Water at 380 MPa must pass along a robot's forearm, which turns while the supply does not. Two like lengths of tube do this, end to end; design one.

- One end is clamped to the forearm at its middle. The rear length's other end turns up to 140° each way, 240,000 times a year. The front length's turns up to 180° each way with the tool, as often; its tube first runs on for about 1.6 m in free turns round the wrist, which bend as the wrist tilts, up to 80° each way.
- The length has 264 mm of forearm to itself.
- Collars on the forearm reach radius 70. Slotted guides hold the tube: slots 8 wide, 44 apart, which let its centre move out to radius 111. The outer 48 mm has no slots.
- Couplings take 1/4 inch (6.35 mm) high-pressure tube, coned and threaded on the arm.

The booth is wet. 120 lengths a year.

A tube that winds and unwinds has no seal to wear. I take cold-drawn 316, 6.35 across with a 2.1 wall, rated 455 MPa, and wind it cold.

Its bending stress is E r θ / L. To stay under about 300 MPa at 140° it needs 193,000 × 3.175 × 2.443 / 300 = 4990 mm of free tube. At radius 103 that is 7.7 turns, but six pitches of 44 fill the room. So I wind four close turns, 11 apart, where there are no slots, and 4.8 turns at 44 in the slots. About 8.75 turns are free, and the stress falls to 264 MPa. The front length has 5.67 + 1.6 = 7.27 m free for its 180°, which gives 193,000 × 3.175 × 3.142 / 7270 = 265 MPa. At 80° of tilt the free turns bend sideways as well, by about 193,000 × 3.175 × 1.396 / (1.15 × 1600) = 465 MPa; the 1.15 is for what a coil gives by twisting its tube. The two lie at right angles and make √(265² + 465²) = 535 MPa, so round the wrist the front length misses the 300. The coil drawn here can stay, but from its end to the tool the water must go through two high-pressure swivel joints, one for the tilt and one for the tool's turn, whose seals will wear.

Unwound by 140° the coil swells from radius 103 to 108, and the front length by 180° as much, inside the slots' 111. The close turns have 4.6 mm between them and can creep. The 8.8 turns take 5.7 m, or 7.3 m with the front length's free turns, so with its tails it still comes from one stock length of 6 to 8 m. The fatigue life remains to be tested, on the front length with the wrist tilting too.

The model, in CadQuery:

```python
"""Forearm coil."""

from itertools import accumulate
import cadquery as cq

HP_TUBE, HP_WALL = 6.35, 2.1  # 1/4 inch high-pressure tube, cold drawn to 690 MPa yield and rated 455 MPa
FOREARM_COIL = (103, 44, 12)
CLOSE_TURNS = 4  # so many turns lie in the first pitch of the forearm's coil, and in the last
CLOSE_COIL = (FOREARM_COIL[0], FOREARM_COIL[1] / CLOSE_TURNS, CLOSE_TURNS)
COIL_TAIL = 0.2  # of a turn; the tube comes in lengths of 6 to 8 m, so two are coupled on the middle collar, where the coil does not flex
COIL_LENGTH = (*FOREARM_COIL[:2], FOREARM_COIL[2] / 2 - COIL_TAIL)
OPEN_COIL = (*FOREARM_COIL[:2], COIL_LENGTH[2] - 1)


def coil(*runs):
    """One tube, wound in runs of radius, pitch and turns; all but the last have whole turns."""
    starts = accumulate((pitch * turns for _, pitch, turns in runs), initial=0)
    edges = []
    for (radius, pitch, turns), z in zip(runs, starts):
        edges += cq.Wire.makeHelix(pitch, pitch * turns, radius, center=cq.Vector(0, 0, z)).Edges()
    path = cq.Wire.assembleEdges(edges)
    return (
        cq.Workplane(cq.Plane(origin=path.startPoint(), normal=path.tangentAt(0)))
        .circle(HP_TUBE / 2)
        .circle(HP_TUBE / 2 - HP_WALL)
        .sweep(path, isFrenet=True, transition="transformed")
    )


result = coil(CLOSE_COIL, OPEN_COIL)
```
